- Wall inside a floor-standing coating machine. It parts the gas bay, kept 20 Pa below the room, from the pump and electrics.
- Places are (depth from the cabinet's front, height above the floor), in mm.
- It stands against three posts with M5 threads at depths 36, 447 and 584, each at heights 220, 445 and 700.
- Room: skin at depths 1.5 and 618.5, floor sheet at height 148, rails from 743, which reach only from depth 16 to 604. Between depths 56 and 564 the rail lies behind the sheet, flush with the posts, its corners rounded to 4 mm.
- On its gas side hang a 620 g valve bank, M4 threads at (205, 450) and (375, 450), and a 220 g regulator, M4 at (286, 300) and (314, 300).
- A 32 mm vacuum hose with 40 mm end flanges passes at (385.9, 596.1).
- Cables pass in bundles of 14 mm or less, in grommets of 24 mm bore for 30 mm holes at (108, 695), (89, 645), (108, 450), (89, 185), (515, 700) and (108, 290).
- Dry indoor air. 30 a year.

The wall has to hold back a small pressure difference and carry less than 1 kg. The suction gives 20 Pa x 0.615 m x 0.593 m = 7 N over the whole sheet, and the posts support it at most 411 mm apart. A flat 1.5 mm sheet is enough.

I cut it by laser, since all its features are holes and 30 a year pay for no tool. Galvanised sheet needs no paint in dry air.

The sheet measures 615 x 593 mm and stops 1 mm short of skin, floor and rails. It goes in without scraping them, and the gap left for air is narrow along the edges: 1 mm, and 2.4 mm where the top edge passes the rounded corner of the rail behind it, or about 30 cm2 all round. Other places are wider. Over each top corner a slot of about 14.5 x 40 mm stays open between rail and skin, and the hose leaves a 7 mm ring in its hole, together another 20 cm2. A 14 mm bundle fills only 1.5 of the 4.5 cm2 in a grommet's bore, so the six leave at least 18 cm2 more. Soft closed-cell foam must close them: a pad 20 mm thick on the outer face of each rail, down to the sheet, before the skin goes on, a wrap round the hose in its hole, and a strip wound round the cables in each grommet.

Nine 5.5 mm holes take the M5 screws into the posts, and four of 4.5 mm the M4 screws of valve bank and regulator. The hose hole is 46 mm, because the 40 mm flange must pass through it. Six 30 mm holes take the grommets, which keep the cables off the cut edge.

CAD program (CadQuery, mm):

```python
"""Partition."""

import cadquery as cq

DEPTH = 620
SKIRT_Z, DECK_Z = 100, 785
SKIN, DECK_T, SEAM = 1.5, 2, 1
TUBE = 40
INSET = 16
AXIS = INSET + TUBE / 2  # from the skin to the middle of a tube
BEARER_T = 8
BEARER_Z = SKIRT_Z - 2
LOW_Z, TOP_Z = BEARER_Z + BEARER_T + TUBE / 2, DECK_Z - DECK_T - TUBE / 2
POST_Z = LOW_Z + TUBE / 2
UNDER_Z, FLOOR_Z = TOP_Z - TUBE / 2, POST_Z + DECK_T
GAS_POST_Y = 447
PARTITION_SCREW_Z = (220, 445, 700)
LINING = SKIN + SEAM
WAFER_Y = 282
KF_GAP = 3.9
KF_LEG = 50
NECK_Z = 650
FORE_Y, FORE_Z = WAFER_Y + 2 * KF_LEG + KF_GAP, NECK_Z - KF_GAP - KF_LEG
PILOT_AT, PILOT_PITCH, REGULATOR_AT, REGULATOR_PITCH = (290, 450), 170, (300, 300), 28
PLATE_T = 5
PLATE_FACE = INSET + TUBE + PLATE_T
WIREWAY_Z = (695, 525, 355, 185)
HEATER_LANE = 28
CONTROL_LANE = 47
CABLE_HOLE = 30
CROSSINGS = {"instruments": (PLATE_FACE + CONTROL_LANE, WIREWAY_Z[0]), "chambers": (PLATE_FACE + HEATER_LANE, 645), "pilots": (PLATE_FACE + CONTROL_LANE, 450),
             "jackets": (PLATE_FACE + HEATER_LANE, WIREWAY_Z[3]), "controllers": (515, 700), "extraction": (PLATE_FACE + CONTROL_LANE, 290)}  # y and z of the partition's grommets
BOTH = (-1, 1)
CLEAR = {3: 3.4, 4: 4.5, 5: 5.5, 6: 6.6, 8: 9}

REAR = DEPTH - AXIS
PARTITION_HOLES = [(y, z) for y in (AXIS, GAS_POST_Y, REAR) for z in PARTITION_SCREW_Z]
AIR_HOLES = [(y + s * pitch / 2, z) for (y, z), pitch in ((PILOT_AT, PILOT_PITCH), (REGULATOR_AT, REGULATOR_PITCH)) for s in BOTH]

wall = (
    cq.Workplane("YZ")
    .moveTo(DEPTH / 2, (FLOOR_Z + UNDER_Z) / 2)
    .rect(DEPTH - 2 * LINING, UNDER_Z - FLOOR_Z - 2 * SEAM)
    .extrude(-SKIN)
    .edges("|X")
    .fillet(3)
    .pushPoints(PARTITION_HOLES)
    .hole(CLEAR[5])
    .pushPoints(AIR_HOLES)
    .hole(CLEAR[4])
    .pushPoints([(FORE_Y, FORE_Z)])
    .hole(46)
    .pushPoints(list(CROSSINGS.values()))
    .hole(CABLE_HOLE)
)

result = wall
```
